A small steel door is stopped at 95 degrees by a flat stay. This part ties the stay to the door.

Datum: the stay's pivot axis, which is vertical.
- The door's inner face is 8.5 mm from the axis. The door is 1.5 mm sheet.
- The stay swings on a shoulder screw with an M4 thread 6 mm long, entered from below.
- The door's folded top edge lies 6.5 mm above the face that the screw's shoulder meets.
- Load: someone shoves the open door with 100 N at its free edge, 186 mm from the hinge. The stay acts 50 mm from the hinge, so it pulls with about 370 N, mostly along the door.
- The thin door must not dent or tear.
- It is painted with the door.
- One per vehicle, 200 vehicles a year.

370 N is little for a steel lug but a lot for a spot on 1.5 mm sheet, so the foot decides the shape. I cut the lug by laser from 5 mm S235 and weld it on edge to the door.

The outline is a wedge: 32 mm long at the door and 14 mm at the tip, with the tip's corners rounded. About 335 N of the pull runs along the door, 8.5 mm from its face. That is 2.8 Nm, which the long foot spreads into the sheet as a couple; in the lug itself it makes only 3 MPa.

The thickness gives the M4 thread 5 mm of hold and leaves 1.5 mm below the door's folded edge. The screw's end stands 1 mm out of the lug and still clears that edge. The hole is tapped through, as there is no room for a nut.

The part in build123d (millimetres):

```python
"""Stay lug. Welded to the door; the origin is the stay's screw."""

from build123d import *

HANGING = (Align.CENTER, Align.CENTER, Align.MAX)
SHELL_T = 1.5
HINGE_IN = 7
LUG_T = 5
STAY_EYE = Vector(110, 3)


def outline(points):
    """A face in the XY plane; a point's third number rounds that corner."""
    face = Face(Wire.make_polygon([p[:2] for p in points]))
    for x, y, radius in (p for p in points if len(p) > 2):
        face = face.fillet_2d(radius, [face.vertices().sort_by_distance((x, y, 0))[0]])
    return face if face.normal_at().Z > 0 else -face


def holes(places, diameter, depth):
    """Holes that go depth into the face at each place."""
    with Locations(*places):
        Cylinder(diameter / 2, depth, align=HANGING, mode=Mode.SUBTRACT)


foot = SHELL_T - HINGE_IN - STAY_EYE.Y
with BuildPart() as lug:
    extrude(outline([(-16, foot), (16, foot), (7, 6, 4), (-7, 6, 4)]), LUG_T)
    holes([Pos(0, 0, LUG_T)], 4, LUG_T)

result = lug.part
```
